A bench vacuum manifold draws samples through 24 ports in its lid into a chamber, where the operator watches every outlet drip. Design the chamber. Heights are from its inside floor.

- Lid: a foam ring with a 274 x 72 mm opening seals on the rim, 160 mm up. The skirt round the rim is 300 x 98 mm inside, corner radius 13.
- Rack: its foot, 258 x 58 mm, stands on the floor. Shelves of 269.5 x 68.5 mm, corner radius 8, go down to 35 mm.
- Tray below: pocket 298 x 96 mm, 18 deep, corner radius 3.5.
- Valve: an M20 shank passes through the middle of the long front wall, 27 mm up, between 31 mm soft seals. Its nut clamps walls of 9.5 to 12.5 mm.
- Vacuum: 68 kPa working, 80 kPa proof. The lid presses down with 1,630 N.
- Water, methanol, ethanol, acetonitrile; 5 to 40 °C; washed by hand.
- Mass: 5.4 kg at most.
- 1,000 a year.

The chamber must be clear, stand acetonitrile and carry vacuum on long flat walls. I choose pressed soda-lime glass, annealed.

The walls are 12 mm. Taken alone as a beam fixed at its ends, a long wall sees 0.068 x 274² / (2 x 12²) = 18 MPa. The 11 mm floor helps to carry it, and I estimate about 10 MPa, to be tested at proof. An 8 mm wall would see 40 MPa on the same sum, and the valve's nut couldn't clamp it. The mass is about 1.7 litres x 2.5 = 4.2 kg.

The rim is 298 x 96 mm, which leaves 1 mm all round in the skirt, and is ground flat for the foam. A draft of 0.5° releases the press tools. It narrows the foot to 295 x 93 mm, so it drops easily into the tray, and still leaves the lowest shelf about 0.7 mm at each side. The floor's edges have 5 mm radii, and the flat between them holds the rack's foot.

The valve hole is diamond-drilled to 21 mm and countersunk 1 mm on both faces, so no sharp edge is left to chip.

CAD program (CadQuery, mm):

```python
"""Basin. z = 0 is its underside, 11 mm below the inside floor that the brief measures from."""

import cadquery as cq
from math import radians, tan

DRAFT = 0.5
BASIN_L, BASIN_W, BASIN_H, BASIN_R = 298, 96, 171, 12  # at the rim
GLASS_WALL, GLASS_FLOOR = 12, 11
ROOM_R, FOOT_R, ARRIS = 7, 5, 1  # upright inside corners; edges of the floor; edges of rim and hole
VALVE_H = 38
WALL_HOLE = 21
WALL_Y = -BASIN_W / 2 + (BASIN_H - VALVE_H) * tan(radians(DRAFT))


def glass_form(inset, radius, floor):
    """The outside or the room of the basin, drafted from the rim down to its floor."""
    rim = cq.Sketch().rect(BASIN_L - 2 * inset, BASIN_W - 2 * inset).vertices().fillet(radius)
    return (
        cq.Workplane("XY", origin=(0, 0, BASIN_H))
        .placeSketch(rim)
        .extrude(floor - BASIN_H, taper=DRAFT)
        .faces("<Z")
        .edges()
        .fillet(FOOT_R)
    )


drill = True

basin = (
    glass_form(0, BASIN_R, 0)
    .cut(glass_form(GLASS_WALL, ROOM_R, GLASS_FLOOR))
    .faces(">Z")
    .edges()
    .chamfer(ARRIS)
)
if drill:
    hole_r = WALL_HOLE / 2
    valve_hole = (
        cq.Workplane("XY", origin=(0, WALL_Y, VALVE_H))
        .polyline(
            [
                (0, -GLASS_WALL),
                (hole_r + ARRIS, -GLASS_WALL),
                (hole_r + ARRIS, 0),
                (hole_r, ARRIS),
                (hole_r, GLASS_WALL - ARRIS),
                (hole_r + ARRIS, GLASS_WALL),
                (hole_r + ARRIS, 2 * GLASS_WALL),
                (0, 2 * GLASS_WALL),
            ]
        )
        .close()
        .revolve(360, (0, 0, 0), (0, 1, 0))
    )
    basin = basin.cut(valve_hole)

result = basin
```
